Please design the foot of a benchtop drill press. It carries the whole machine, about 18 kg, and tall work is clamped straight onto it.

Heights are from the bench, positions from the column's axis. The column's flange, 97 mm across, sits on a face at 35 mm. Its 56 mm spigot goes 26 mm down into the base, and three M8 bolts on a 39 mm radius, at 60, 180 and 300 degrees from the front, reach 13 mm below the face. The drill's axis is 126.5 mm in front, and work there needs a flat face and places for M12 clamping bolts. Drilling pushes the column up with 700 N at that distance.

Two M8 bolts hold the machine to a bench that may not be flat. Keep within 300 x 200 mm. Indoor use; 5,000 a year.

The load is a moment, 700 N × 126.5 mm = 89 N m, that tries to tip the column back, so depth under the deck counts for more than thickness. I choose a hollow sand casting in grey iron: skirt and deck 4 mm thick, with 3.6 mm ribs below. They lead from the two front flange bolts to a cross rib, and from there forward. Each flange bolt has a boss 14.5 mm deep for its thread.

The cross rib also carries two 17 mm posts, 51 mm in front of the column and 61 mm to each side. They reach down to the sole, so a bench bolt squeezes a post and doesn't bend the deck. Arches at the front and sides leave feet to stand on.

The deck lies 2 mm below the work pad and the flange's seat, so on top only those faces are milled. Two slots, just under 15 mm wide, take M12 bolts; their wide ends let the heads through.

CAD program (build123d, mm):

```python
"""Base."""

from math import cos, radians, sin, tan
from build123d import *

Z = Vector(0, 0, 1)
CUT = Mode.SUBTRACT
SIDES = (-1, 1)
CLEAR = {3: 3.4, 4: 4.5, 5: 5.5, 6: 6.6, 8: 9, 10: 10.5, 12: 12.5}  # clearance holes
IRON_WALL = 4.5
DRAFT, FILLET, BLEND, STOCK = 1.5, 3, 2.2, 2  # sand castings: degrees, inside corners, roots of bosses, and what is left on a face to machine
EDGE_BREAK = 0.4  # on the castings' cut edges that a hand meets
BASE_REAR, BASE_FRONT, BASE_HALF = -65.5, 210.5, 88.5
BASE_CORNER_X, BASE_REAR_HALF, BASE_CHAMFER, BASE_CORNER_R = -29, 48, 12, 10.5
BASE_Z, DECK_Z, BASE_DRAFT, BASE_FRONT_DRAFT = 35, 33, 4.5, 10
PAD_X = 64
FOOT_LIP, FOOT_DRAFT, RELIEF_H = 2, 25, 6.5
SIDE_RELIEF, FRONT_RELIEF = (87, 175), (-36, 36)
BASE_SLOT_X, BASE_SLOT_Y, BASE_SLOT_W, BASE_SLOT_END, SLOT_DRAFT = (86, 171, 186), 56, 15, 23, 2
BENCH_X, BENCH_Y, BENCH_BOSS_D = 51, 61, 24
BENCH_HOLES = [(BENCH_X, s * BENCH_Y) for s in SIDES]
BENCH_POST_D = 17  # a post under each bench hole takes the bolt's pull straight down to the sole
BASE_UNDER_Z, BASE_RIB_Z, BASE_BOSS_Z, BASE_WALL, RIB_T = 29, 17, 20.5, 4, 3.6
FLANGE_D = 97
SPIGOT_D = 56
FLANGE_BOLTS = [(39 * cos(radians(a)), 39 * sin(radians(a))) for a in (60, 180, 300)]


def level(z):
    """Plan view at a height: (x, y), facing up."""
    return Plane.XY.offset(z)


def side(y):
    """Side view: (x, z), facing -y."""
    return Plane.XZ.offset(-y)


def front(x):
    """Front view: (y, z), facing +x."""
    return Plane.YZ.offset(x)


def outline(plane, *corners):
    """A polygon; a corner's third number rounds it."""
    with BuildSketch(plane) as sketch:
        with BuildLine():
            Polyline(*[c[:2] for c in corners], close=True)
        make_face()
        for u, v, radius in (c for c in corners if len(c) == 3 and c[2]):
            fillet(sketch.vertices().sort_by_distance((u, v, 0))[0], radius)
    return sketch.sketch


def both_sides(*corners):
    """Corners on one side of the first axis, and their mirror images."""
    return [*corners, *[(c[0], -c[1], *c[2:]) for c in reversed(corners)]]


def all_round(*corners):
    """A closed outline as a path that starts and ends in the middle of its last side."""
    start = [(a + b) / 2 for a, b in zip(corners[0][:2], corners[-1][:2])]
    return [tuple(start), *corners, tuple(start)]


def panel(plane, u0, u1, v0, v1, radius=0):
    return outline(plane, (u0, v0, radius), (u1, v0, radius), (u1, v1, radius), (u0, v1, radius))


def disc(at, way, d):
    with BuildSketch(Plane(at, z_dir=way)) as sketch:
        Circle(d / 2)
    return sketch.sketch


def bore(at, way, d, depth):
    bores([at], way, d, depth)


def bores(places, way, d, depth):
    extrude([disc(at, way, d).face() for at in places], depth, mode=CUT)


def turned(*profile, at=(0, 0, 0), way=Z, mode=Mode.ADD):
    """Revolves (radius, height) corners about an axis."""
    frame = Plane(at, z_dir=way)
    revolve(outline(Plane(at, x_dir=frame.x_dir, z_dir=-frame.y_dir), *profile), Axis(at, way), mode=mode)


def cast_boss(at, way, d, height, draft=4):
    """A boss that blends into its wall."""
    turned((0, -2), (d / 2 + 2.5, -2), (d / 2 + 2.5, -0.4), (d / 2, 0.3, BLEND), (d / 2 - height * tan(radians(draft)), height), (0, height), at=at, way=way)


def lead_in(at, way, d, size=0.5):
    """Chamfers the mouth of a hole that runs along way."""
    turned((0, 0), (d / 2 + size, 0), (d / 2 - size, 2 * size), (0, 2 * size), at=at, way=way, mode=CUT)


def break_edges(z, looks, *paths):
    """Chamfers edges of a level face that looks up (1) or down (-1). Seen from above, the metal lies to the left of each path's corners."""
    e = EDGE_BREAK
    for corners in paths:
        with BuildLine(level(z)) as path:
            Polyline(*[c[:2] for c in corners])
            for x, y, radius in corners[1:-1]:
                fillet(path.vertices().sort_by_distance((x, y, 0))[0], radius)
        out = (Vector(corners[1][:2]) - Vector(corners[0])).cross(Z)
        across = Plane((*corners[0], z), x_dir=out, z_dir=out.cross(Z * looks))
        sweep(outline(across, (-2 * e, e), (e, -2 * e), (e, e)), path.line, mode=CUT)


def edges_at(part, axis, value):
    """The edges that lie in a plane across an axis."""
    return [e for e in part.edges() if all(abs((e @ t).dot(axis) - value) < 0.001 for t in (0, 0.4, 1))]


def faces_at(part, axis, value):
    """The flat faces that lie in a plane across an axis."""
    return [f for f in part.faces().filter_by(Plane((0, 0, 0), z_dir=axis)) if abs(f.center().dot(axis) - value) < 0.001]


def base_corners(inset, setback=0):
    slant, nose, y = inset * tan(radians(22.5)), BASE_FRONT - setback, inset - BASE_HALF
    corners = ((BASE_REAR + inset, slant - BASE_REAR_HALF), (BASE_CORNER_X + slant, y),
               (nose - BASE_CHAMFER - slant, y), (nose - inset, BASE_CHAMFER + slant - BASE_HALF))
    return both_sides(*[(*corner, BASE_CORNER_R - inset) for corner in corners])


def base_plan(z, inset, setback=0):
    return outline(level(z), *base_corners(inset, setback))


def base_lean(z, inset=0):
    """The skirt's inset at a height, and how much further its front leans back."""
    sides, nose = (z * tan(radians(draft)) for draft in (BASE_DRAFT, BASE_FRONT_DRAFT))
    return inset + sides, nose - sides


def base_skirt(top, inset):
    loft([base_plan(0, inset), base_plan(top, *base_lean(top, inset))], ruled=True)


def base_slot(y):
    """A clamping slot, with a wide end for the bolt's head."""
    (rear, step, nose), narrow, wide = BASE_SLOT_X, BASE_SLOT_W / 2, BASE_SLOT_END / 2
    return [(u, y + v, r) for u, v, r in both_sides((rear, -narrow, 2), (step, -narrow, 1), (step, -wide, 2), (nose, -wide, 2))]


def base_relief(plane, start, end):
    """The arch between two feet."""
    return outline(plane, (start, 0), (end, 0), (end - RELIEF_H, RELIEF_H, FILLET), (start + RELIEF_H, RELIEF_H, FILLET))


def base_core():
    """The room under the deck. Ribs lead the column's moment from the bolt bosses to the bench posts and the skirt"""
    half, cross = RIB_T / 2, BENCH_X
    with BuildPart() as hollow:
        base_skirt(BASE_UNDER_Z, BASE_WALL)
        tee = both_sides((cross - half, -BASE_HALF), (cross + half, -BASE_HALF), (cross + half, -half, FILLET + 1.5), (BASE_FRONT, -half))
        extrude(outline(level(BASE_RIB_Z), *tee), BASE_Z - BASE_RIB_Z, taper=-2, mode=CUT)
        fillet([e for e in hollow.edges(Select.NEW) if abs((e % 0).Z) > 0.9], FILLET + 1)
        extrude([disc((x, y, 0), Z, BENCH_POST_D).face() for x, y in BENCH_HOLES], BASE_Z, taper=-DRAFT, mode=CUT)
        fillet([e for e in hollow.edges(Select.NEW) if abs((e % 0).Z) > 0.9], FILLET + 1)
        extrude(disc((0, 0, BASE_UNDER_Z - 3.5), Z, SPIGOT_D + 10), 4, taper=-3, mode=CUT)
        for x, y in FLANGE_BOLTS:
            extrude(disc((x, y, BASE_BOSS_Z), Z, 17), BASE_Z - BASE_BOSS_Z, taper=-3, mode=CUT)
            if x > 0:
                extrude(panel(level(BASE_BOSS_Z + 1), x, cross, y - half, y + half), BASE_Z - BASE_BOSS_Z, taper=-2, mode=CUT)
        fillet(edges_at(hollow, Z, BASE_UNDER_Z), FILLET)
        for s in SIDES:
            extrude(panel(level(BASE_UNDER_Z), PAD_X + 5, BASE_FRONT - 13, *sorted((s * 6, s * (BASE_HALF - 10))), 16), 1.5, taper=55)
        extrude(disc((0, 0, BASE_BOSS_Z), Z, SPIGOT_D - 2 * STOCK), BASE_Z + STOCK + 1 - BASE_BOSS_Z, taper=2)
        # Reliefs between the feet
        extrude(base_relief(side(0), *SIDE_RELIEF), 100, both=True)
        extrude(base_relief(front(BASE_FRONT), *FRONT_RELIEF), 15, both=True)
        for s in SIDES:
            extrude(outline(level(BASE_UNDER_Z), *base_slot(s * BASE_SLOT_Y)), BASE_Z + STOCK - BASE_UNDER_Z + 1, taper=SLOT_DRAFT)
    return hollow.part


def base_casting():
    """The outside as cast, parted at the sole."""
    pads, (x, y), r = BASE_Z + STOCK - DECK_Z, BENCH_HOLES[0], BENCH_BOSS_D / 2
    with BuildPart() as base:
        # The skirt flares at the rear foot and at both front feet.
        extrude(base_plan(0, -FOOT_LIP), 2 * RELIEF_H, taper=FOOT_DRAFT)
        extrude(panel(level(0), BASE_REAR + 4, SIDE_RELIEF[1] - 2 * RELIEF_H, -100, 100), 2 * RELIEF_H, taper=-BASE_DRAFT, mode=CUT)
        base_skirt(BASE_Z + STOCK, 0)
        # The deck lies below the work pad, which sends a tongue back to each bench hole.
        with BuildPart(mode=CUT) as deck:
            step = (PAD_X, -100), (PAD_X, y - r, 4), (x - r, y - r, r - 0.5), (x - r, y + r, r - 0.5), (PAD_X, y + r, 4)
            extrude(outline(level(DECK_Z), *both_sides((BASE_REAR - 10, -100), *step)), pads + 1, taper=-25)
            fillet(edges_at(deck, Z, DECK_Z), 2.4)
        within = base_plan(DECK_Z, IRON_WALL).face()
        fillet([e for e in base.edges() if e.center().Z > DECK_Z - 1 and not within.is_inside(((e @ 0.5).X, (e @ 0.5).Y, DECK_Z))], 2.5)
        cast_boss((0, 0, DECK_Z), Z, FLANGE_D + 5, pads, 20)
    return base.part


def base_sole_edges():
    """Round the flared feet, inside the skirt, and along each side from the rear foot to the arch."""
    rear, corner, *_ = base_corners(0)
    flank = both_sides(tuple(a + (b - a) / 6 for a, b in zip(rear[:2], corner[:2])), corner, (SIDE_RELIEF[0] + RELIEF_H, -BASE_HALF))
    return all_round(*base_corners(-FOOT_LIP)), all_round(*reversed(base_corners(BASE_WALL))), flank[:3], flank[3:]


def base_pad_edge():
    """From the deck's step on one side round the front to the other."""
    flank, nose = base_corners(*base_lean(BASE_Z))[2:4]
    return both_sides((PAD_X - 1, flank[1]), flank, nose)


with BuildPart() as base:
    add(base_casting())
    add(base_core(), mode=CUT)
    split(bisect_by=level(BASE_Z), keep=Keep.BOTTOM)
    chamfer([e for pad in faces_at(base, Z, BASE_Z) for mouth in pad.inner_wires() for e in mouth.edges()], EDGE_BREAK)
    break_edges(BASE_Z, 1, base_pad_edge())
    break_edges(0, -1, *base_sole_edges())
    bore((0, 0, BASE_Z), -Z, SPIGOT_D, BASE_Z)
    lead_in((0, 0, BASE_Z), -Z, SPIGOT_D)
    bores([(x, y, BASE_Z) for x, y in FLANGE_BOLTS], -Z, 8, BASE_Z)
    for x, y in BENCH_HOLES:
        bore((x, y, BASE_Z), -Z, CLEAR[8], BASE_Z)
        lead_in((x, y, BASE_Z), -Z, CLEAR[8], EDGE_BREAK)

result = base.part
```
